Middle plate of a hand-moved wafer stage. Datum: plate centre, underside z = 0.

- It slides ±5 mm along x and carries a second plate that slides ±5 mm along y.
- Below: two crossed-roller rails, 125 mm long, with M4 threads at x = -50, 0, 50 and y = ±57.25.
- Above: two rail pairs along y. The fixed rails take M3 screws at x = ±66.75, y = -50, 0, 50. Preload bars outside them reach x = ±80, with M3 screws at (±75.75, ±25).
- The upper moving rails run 0.5 mm above the plate, from x = ±53 to ±61.5.
- A fixed 6 mm pin rises at (0, 25) to limit x travel. The plate holds a 6 mm pin at (25, -62) for the y stop.
- Load: 180 N steady; 800 N if the lift above stalls.
- Clean room, 22 ± 1 °C; 120 a year.

The rails need two flat, parallel faces, so I choose cast iron: it can be ground on a magnetic chuck. It is milled, ground on both faces and blackened.

The preload bars end at 80 mm from the centre, which makes the plate 160 mm square. At 10 mm thick, 800 N spread over the 124 mm between the lower rails gives 800 × 124 / 8 = 12,400 N mm. On the 154 mm net width that is 4.8 MPa.

The M4 heads reach x = 53.5, under the upper moving rails, so they sit in 4.5 mm counterbores. A through slot of 16 x 8 mm round the fixed 6 mm pin gives the ±5 mm. The other pin is pressed into a reamed hole. All rail and bar threads go right through, which keeps tapping simple.

The part in FreeCAD (millimetres):

```python
"""X table."""

import FreeCAD as App
import Part
from FreeCAD import Vector


def pm(half, middle=0):
    return middle - half, middle + half


def row(first, pitch, count):
    return [first + k * pitch for k in range(count)]


def grid(us, vs):
    return [(u, v) for u in us for v in vs]


def swapped(pattern):
    return [(v, u) for u, v in pattern]


CLEARANCE = {2: 2.4, 2.5: 2.9, 3: 3.4, 4: 4.5, 5: 5.5, 6: 6.6, 8: 9}
COUNTERBORE = {3: 6.5, 4: 8, 5: 10, 6: 11, 8: 15}
IRON_PRESS = 0.016
WAY_OFFSET = 4.75
SHORT_WAY = 125
STAGE_WAYS, STAGE_TABLE, PLATE_T, STAGE_TRAVEL = 62, 160, 10, 5
X_STOP, Y_STOP = (0, 25), (25, -62)
GIB_Y0 = 9.5
GIB_Y1 = 18
GIB_HOLES = grid(pm(25), [(GIB_Y0 + GIB_Y1) / 2])


def slot(centre, length, width, height):
    """A slot along x, standing on z = 0."""
    x, y = centre
    r = width / 2
    x0, x1 = pm(length / 2 - r, x)
    y0, y1 = pm(r, y)
    edges = [
        Part.LineSegment(Vector(x0, y0, 0), Vector(x1, y0, 0)).toShape(),
        Part.Arc(Vector(x1, y0, 0), Vector(x1 + r, y, 0), Vector(x1, y1, 0)).toShape(),
        Part.LineSegment(Vector(x1, y1, 0), Vector(x0, y1, 0)).toShape(),
        Part.Arc(Vector(x0, y1, 0), Vector(x0 - r, y, 0), Vector(x0, y0, 0)).toShape(),
    ]
    return Part.Face(Part.Wire(edges)).extrude(Vector(0, 0, height))


def drill(part, d, depth, points):
    """Holes down from the top of the plate."""
    return part.cut([Part.makeCylinder(d / 2, depth, Vector(x, y, PLATE_T - depth)) for x, y in points])


def bolt_holes(part, m, depth, points, counterbore=0):
    part = drill(part, CLEARANCE[m], depth, points)
    if counterbore:
        part = drill(part, COUNTERBORE[m], counterbore, points)
    return part


def way_holes(length, spread, moving, along="x"):
    """The screws of a pair of crossed-roller ways; the fixed rails lie outside."""
    pattern = grid(row(-0.4 * length, 0.4 * length, 3), pm(spread + (-WAY_OFFSET if moving else WAY_OFFSET)))
    return pattern if along == "x" else swapped(pattern)


def gib_holes():
    return [(x, side * (STAGE_WAYS + y)) for side in (-1, 1) for x, y in GIB_HOLES]


def make_x_table():
    p = Part.makeBox(STAGE_TABLE, STAGE_TABLE, PLATE_T, Vector(-STAGE_TABLE / 2, -STAGE_TABLE / 2, 0))
    p = p.makeFillet(6, [e for e in p.Edges if e.BoundBox.ZLength > PLATE_T / 2])
    p = bolt_holes(p, 4, PLATE_T, way_holes(SHORT_WAY, STAGE_WAYS, True), counterbore=4.5)
    p = drill(p, 3, PLATE_T, way_holes(SHORT_WAY, STAGE_WAYS, False, "y") + swapped(gib_holes()))
    p = p.cut(slot(X_STOP, 2 * STAGE_TRAVEL + 6, 8, PLATE_T))
    p = drill(p, 6 - IRON_PRESS, PLATE_T, [Y_STOP])
    return p


result = make_x_table()
Part.show(result)
```
